In a brake thruster's pump, this part leads oil from the tank into an impeller and on into the cylinder above. Z starts at its lower seat, on the pump's axis.

- Base: recess 163 mm across, 3 mm deep, with four M6 threads on a 75 mm radius. The same screws clamp the cylinder.
- Impeller: 110 mm across. Its vanes' lower edges lie at Z 20 at radius 20 and at Z 29 at radius 55; its hub is 24 mm across. It turns either way at 2,770 rpm.
- Cylinder: seats at Z 50, bore 120 mm, centring recess 136 mm across and 3.3 deep.
- Piston: comes to rest here with its underside at Z 53, flat out to 118 mm across, under 800 N.
- Oil arrives from all round below, 1.4 litres a second.
- 1,500 a year.

The oil's path sets the shape: in between four legs, up through a central inlet, out along the impeller, then up past fixed vanes. Such passages are cheap to cast, so this is an A356 gravity die casting, turned on both sides.

The inlet is 40 mm. Round the 24 mm hub it leaves 804 mm², so the oil enters at 1.7 m/s. The floor is a cone from Z 19 to Z 28 that keeps 1 mm below the impeller's vanes.

Twelve straight fixed vanes take out the swirl, alike for both directions. They are bored to 114 mm, 2 mm clear of the impeller. Their tops, at Z 53, are also the piston's rest: about 88 mm² of contact carries 800 N at 9 MPa.

The legs fit the 163 mm recess and a spigot centres the cylinder. The M6 screws pass through the legs, so clamping does not bend the floor.

CAD program (build123d, mm):

```python
"""Guide ring."""

import math
from build123d import *

DRAFT = 1.5
STOCK = 1.5  # machining allowance
ROOT_R = 1.5
LEAD_IN = 0.5
RECESS_D = 163
TIE_R = 75
TIES = 4
INLET_D, INLET_Z, RING_FLOOR, FLOOR_RISE = 40, 13, 19, 9  # the floor is a cone that rises from the inlet to the impeller's rim
LEG_H, LEG_D, LEG_TURNED = INLET_Z + FLOOR_RISE, 15, 10
RING_BORE, RING_D, RING_SHOULDER, RING_H, RING_SPIGOT_D = 127, 139, 50, 53, 136
GUIDE_VANES, GUIDE_VANE_R, VANE_T = 12, 56, 3.5
IMPELLER_D = 110
IMPELLER_FACED_D = IMPELLER_D + 4
SPIGOT_PLAY = 0.08
HANGING = (Align.CENTER, Align.CENTER, Align.MAX)


def lean(height, angle=DRAFT):
    return height * math.tan(math.radians(angle))


def on_circle(radius, count, start=0):
    return [(radius * math.cos(a), radius * math.sin(a)) for a in (math.radians(start + 360 * k / count) for k in range(count))]


def half_section(*points):
    """A polygon of (radius, z) to be revolved about Z."""
    with BuildSketch() as section:
        Polygon(*points, align=None)
    return Plane.XZ * section.sketch


def roots(builder):
    """The edges where the last feature meets what was there."""
    return builder.edges(Select.NEW)


def guide_ring_casting():
    top, lip, floor = RING_H + STOCK, RING_FLOOR + 1, RING_FLOOR + FLOOR_RISE + 1
    bore_r, outer_r, inlet_r, rim_r = RING_BORE / 2, RING_D / 2, INLET_D / 2, IMPELLER_D / 2
    with BuildPart() as casting:
        shell = half_section((inlet_r + 3, INLET_Z), (rim_r + 3, LEG_H), (outer_r + lean(top - LEG_H), LEG_H), (outer_r, top), (bore_r, top), (bore_r - 0.8, floor + 3),
                             (bore_r - 3.8, floor), (GUIDE_VANE_R - 2 * ROOT_R, floor), (inlet_r, lip), (inlet_r + 0.2, INLET_Z + 3))
        revolve(shell, axis=Axis.Z)
        with Locations(*[(x, y, LEG_H) for x, y in on_circle(TIE_R, TIES)]):  # legs
            Cone(LEG_D / 2, LEG_D / 2 + 0.7, LEG_H + STOCK, align=HANGING)
        with BuildSketch(Plane.XY.offset(LEG_H)):  # screw bosses
            with PolarLocations(TIE_R, TIES):
                Circle(LEG_D / 2 + 0.7)
                Rectangle(TIE_R - bore_r - 2, LEG_D + 1.4, align=(Align.MAX, Align.CENTER))
        extrude(amount=RING_SHOULDER + STOCK - LEG_H, taper=DRAFT)
        with BuildSketch(Plane.XY.offset(top)):  # the fixed vanes take the swirl out of the oil, and stop the piston
            with PolarLocations(GUIDE_VANE_R, GUIDE_VANES, 180 / GUIDE_VANES):
                Rectangle(bore_r + 2 - GUIDE_VANE_R, VANE_T, align=(Align.MIN, Align.CENTER))
        extrude(amount=floor - 1 - top, taper=-1)
        fillet(roots(casting), ROOT_R)
    return casting.part


def ring_inside():
    """The turned line along the fixed vanes' edges and down the floor to the inlet."""
    faced_r, floor = IMPELLER_FACED_D / 2, RING_FLOOR + FLOOR_RISE
    return [(faced_r, RING_H), (faced_r, floor), (IMPELLER_D / 2, floor), (INLET_D / 2, RING_FLOOR)]


leg_r, spigot_r = (RECESS_D - SPIGOT_PLAY) / 2, (RING_SPIGOT_D - SPIGOT_PLAY) / 2
with BuildPart() as ring:
    add(guide_ring_casting())
    turned = half_section((0, 0), (leg_r - LEAD_IN, 0), (leg_r, LEAD_IN), (leg_r, LEG_TURNED), (leg_r + 5, LEG_TURNED), (leg_r + 5, RING_SHOULDER),
                          (spigot_r, RING_SHOULDER), (spigot_r, RING_H - LEAD_IN),
                          (spigot_r - LEAD_IN, RING_H), *ring_inside(), (0, RING_FLOOR))
    revolve(turned, axis=Axis.Z, mode=Mode.INTERSECT)
    with Locations(*[(x, y, RING_SHOULDER) for x, y in on_circle(TIE_R, TIES)]):
        Hole(3.3)

result = ring.part
```
